- Carries a small case on a cord of up to 4 mm.
- It stands upright in a slotted neck on the case's wall. The slot is 1.8 mm wide and 1.5 mm deep, its bottom 0.4 mm from the wall.
- The neck's centre is 5.3 mm above the table on which the case stands; the ring must not touch the table.
- Load: a snatch of 50 N, straight away from the wall.
- It is soldered to the neck at a heat that softens the metal, and later gilded.
- Yearly need: 10,000.

One turn of 1.7 mm brass C260 wire does the job. It fits the 1.8 mm slot with 0.05 mm for solder on each side, and its butt seam goes into the slot, where the silver solder closes it and the neck hides it.

The mean radius of 3.4 mm gives an opening of 5.1 mm, so a 4 mm cord threads easily. The outside is 8.5 mm across, which leaves 1 mm above the table.

At 50 N the bending moment in a closed ring is 50 x 3.4 / π = 54 N·mm. With a section modulus of 0.48 mm³ that makes 112 MPa, about where soldered, soft brass starts to yield. The ring may take a slight set but should not part; a pull test must show it.

Coiling and cutting wire needs only a simple tool.

The part in OpenSCAD (millimetres):

```openscad
// Ring, drawn lying flat with its centre at the origin; on the case it stands upright.

$fn = 96;

RING_R = 3.4;
WIRE = 1.7;

// Drawn closed; the wire's butt seam lies soldered in the neck's slot
rotate_extrude()
    translate([RING_R, 0])
        circle(d = WIRE);
```
